- Shows engine speed on a round dial, and must be easy to see at arm's length. Datum: dial face, on the pointer's axis.
- Pressed on a knurled 1.5 mm shaft that ends 2.1 mm above the face. The shaft bears up to 100 N while it is pressed on.
- The dial has a 5 mm centre hole, to be hidden. Behind it, a hairspring's collet begins at -1.6.
- The scale lies between radii of 21.9 and 27.3 mm.
- A stop pin, 3.2 mm high, meets the blade at 20.8 mm radius.
- Glass at 6.05. Screw heads 1.8 mm high stand beyond 30.8 mm radius.
- Torque is at most 0.32 N mm, and the return spring gives only 0.019 at zero, so weight and imbalance count.
- -20 to +85 °C.
- Needed: 3,000 a year.

With 0.019 N mm to bring it home, the pointer has to be light and near balance. I mould it in red nylon, which needs no paint. The blade is 0.9 mm thick and mostly about 1 mm wide, with a 3.6 mm spear that the eye finds quickly. Its tip at 27.5 mm just crosses the scale. Behind the hub, a crescent tail takes back part of the blade's weight.

The hub is 6.2 mm across, so it covers the dial's 5 mm hole. Below it a 3.4 mm collet, 3 mm long, grips the shaft with 0.03 mm of interference. The bore is blind and stops at the blade's underside. The shaft's end therefore sets the blade 2.1 mm above the dial, without a gauge block. The collet ends 0.7 mm short of the hairspring's.

The mould parts under the blade, and the gate is on the collet's end, out of sight.

CAD program (CadQuery, mm):

```python
"""Pointer, its tip toward +X. z = 0 is the blade's underside, 2.1 mm above the dial's face."""

import cadquery as cq

KNURL_PRESS = 0.03
REACH, SPEAR_AT, SPEAR_W, TAIL_AT, TAIL_R, HUB_D = 27.5, 16.3, 3.6, 14.5, 3, 6.2
SPEAR_ROOT, SPEAR_END, BITE_AT, BITE_R = 13.8, 21, 16.1, 2.4
BLADE_T = 0.9
HUB_T = 1.2
COLLET_D = 3.4
COLLET_L = 3
SHAFT_D = 1.5

blade = (
    cq.Workplane("XY")  # half of the blade, from tail to tip
    .moveTo(-TAIL_AT, 0)
    .lineTo(-TAIL_AT, 0.65)
    .lineTo(0, 0.6)
    .lineTo(SPEAR_ROOT, 0.45)
    .radiusArc((SPEAR_AT, SPEAR_W / 2), -3.5)
    .radiusArc((SPEAR_END, 0.4), -9)
    .lineTo(REACH, 0.3)
    .lineTo(REACH, 0)
    .mirrorX()
    .extrude(BLADE_T)
)

# the crescent takes back part of the blade's weight
tail = cq.Workplane("XY").center(-TAIL_AT, 0).circle(TAIL_R).extrude(BLADE_T)
bite = cq.Workplane("XY").center(-BITE_AT, 0).circle(BITE_R).extrude(BLADE_T)

hub = cq.Workplane("XY").circle(HUB_D / 2).extrude(HUB_T)
collet = (
    cq.Workplane("XY")
    .circle(COLLET_D / 2)
    .circle((SHAFT_D - KNURL_PRESS) / 2)
    .extrude(-COLLET_L)
)

result = blade.union(tail).cut(bite).union(hub).union(collet)
```
